Optical fork sensors on a small robot car measure how far each wheel has turned. This part sits on the free inner end of the wheel's shaft and interrupts their beam.

Requirements, measured from the shaft's end face and its axis:
- Shaft: 5.4 mm diameter, with two flats 3.7 mm apart over the first 8.5 mm. It is fully round behind them, and the gearbox starts at 9 mm.
- Beam: parallel to the shaft, 10 mm from its axis.
- At least 18 counts a turn, at up to 200 rpm.
- The deck's underside is 11.25 mm above the axis. A window in it, 19 mm long, spans from 1.9 mm beyond the shaft's end to 4.1 mm behind it; the part may rise into this window without touching.
- It must stay put along the shaft and run true, with no load but its own weight.
- Indoor use; 4,000 a year.

Running true is the hard part: a thin disc alone would grip the shaft over less than 2 mm. So the disc has a hub, and together they use all 8.5 mm of the flats. The hub's end stops on the shoulder where the shaft turns round, which puts the 1.8 mm disc near the middle of the window.

Disc and hub in one piece suit injection moulding, and 4,000 a year carries a small tool. Black ABS blocks the beam.

Twenty slots, 1.3 mm wide and 3.2 long, lie at 10 mm radius, with about 1.8 mm of material between them there. The 26 mm diameter leaves a closed rim of 1.4 mm outside the slots, and clears the window's ends.

The flats carry the torque. Six small crush ribs in the last 3 mm of the bore take up moulding tolerance and hold the disc on. A lead-in eases the start, the walls have draft, and a 0.6 mm radius joins hub and disc.

CAD program (CadQuery, mm):

```python
"""Encoder disc."""

import math

import cadquery as cq

DRAFT = 1
BOSS_DRAFT = 0.6
LEAN = 0.2  # draft of the short flanks, in mm
ROOT_R = 0.6
SOCKET_PLAY, LEAD_IN = 0.25, 0.4  # bores on the TT shaft, at their mouths
CRUSH, CRUSH_RIB, CRUSH_PITCH = 0.2, 0.5, 2.2  # six crush ribs in each bore grip the shaft, by twice the moulding tolerance
CRUSH_L = 3  # at the bore's far end, with their ramps: 20 to 50 N to push on
DISC_D, DISC_T, DISC_HUB_D = 26, 1.8, 8.5
DISC_SLOTS, DISC_SLOT, DISC_SLOT_R = 20, (3.2, 1.3), 10
SHAFT_D = 5.4
SHAFT_FLATS = 3.7
FLAT_L = 8.5


def flatted(diameter, flats):
    """A circle with two flats, which face +y and -y."""
    r, y = diameter / 2, flats / 2
    x = math.sqrt(r**2 - y**2)
    return (
        cq.Workplane("XY")
        .moveTo(-x, -y)
        .lineTo(x, -y)
        .threePointArc((r, 0), (x, y))
        .lineTo(-x, y)
        .threePointArc((-r, 0), (-x, -y))
        .close()
    )


def shaft_socket():
    """The room for a TT shaft's flatted end, from z = 0 up, with its lead-in and its crush ribs."""
    mouth = flatted(SHAFT_D + 2 * LEAD_IN, SHAFT_FLATS + 2 * LEAD_IN).extrude(LEAD_IN + CRUSH, taper=45)
    rib = (  # its pointed end is the ramp
        cq.Workplane("XY")
        .polygon(4, 2 * CRUSH_RIB)
        .extrude(-CRUSH_L)
        .edges("<Z")
        .chamfer(CRUSH_RIB / 2)
        .val()
    )
    x, y = CRUSH_PITCH / 2, (SHAFT_FLATS - CRUSH) / 2 + CRUSH_RIB
    side = (SHAFT_D - CRUSH) / 2 + CRUSH_RIB
    ribs = (
        cq.Workplane("XY", origin=(0, 0, FLAT_L))
        .pushPoints([(-x, -y), (x, -y), (-x, y), (x, y), (-side, 0), (side, 0)])
        .eachpoint(lambda loc: rib.moved(loc))
    )
    return (
        flatted(SHAFT_D + SOCKET_PLAY, SHAFT_FLATS + SOCKET_PLAY)
        .extrude(FLAT_L, taper=BOSS_DRAFT)
        .cut(ribs)
        .union(mouth)
    )


disc_lean = DISC_T * math.tan(math.radians(DRAFT))
disc = (
    cq.Workplane("XZ")
    .polyline(
        [
            (0, 0),
            (DISC_D / 2, 0),
            (DISC_D / 2 - disc_lean, DISC_T),
            (DISC_HUB_D / 2, DISC_T),
            (DISC_HUB_D / 2 - LEAN, FLAT_L),
            (0, FLAT_L),
        ]
    )
    .close()
    .revolve(360, (0, 0), (0, 1))
    .edges(cq.selectors.RadiusNthSelector(1))  # the hub's root
    .fillet(ROOT_R)
)

slot = (  # widens upwards, for the draft
    cq.Workplane("XY")
    .rect(*DISC_SLOT)
    .workplane(offset=DISC_T)
    .rect(DISC_SLOT[0] + 2 * disc_lean, DISC_SLOT[1] + 2 * disc_lean)
    .loft(ruled=True)
    .val()
)
slots = (
    cq.Workplane("XY")
    .polarArray(DISC_SLOT_R, 0, 360, DISC_SLOTS)
    .eachpoint(lambda loc: slot.moved(loc))
)
disc = disc.cut(slots)

# TT shaft standard; the hub stops on the shoulder where the flats end
disc = disc.cut(shaft_socket().rotate((0, 0, 0), (1, 0, 0), 180).translate((0, 0, FLAT_L)))

result = disc
```
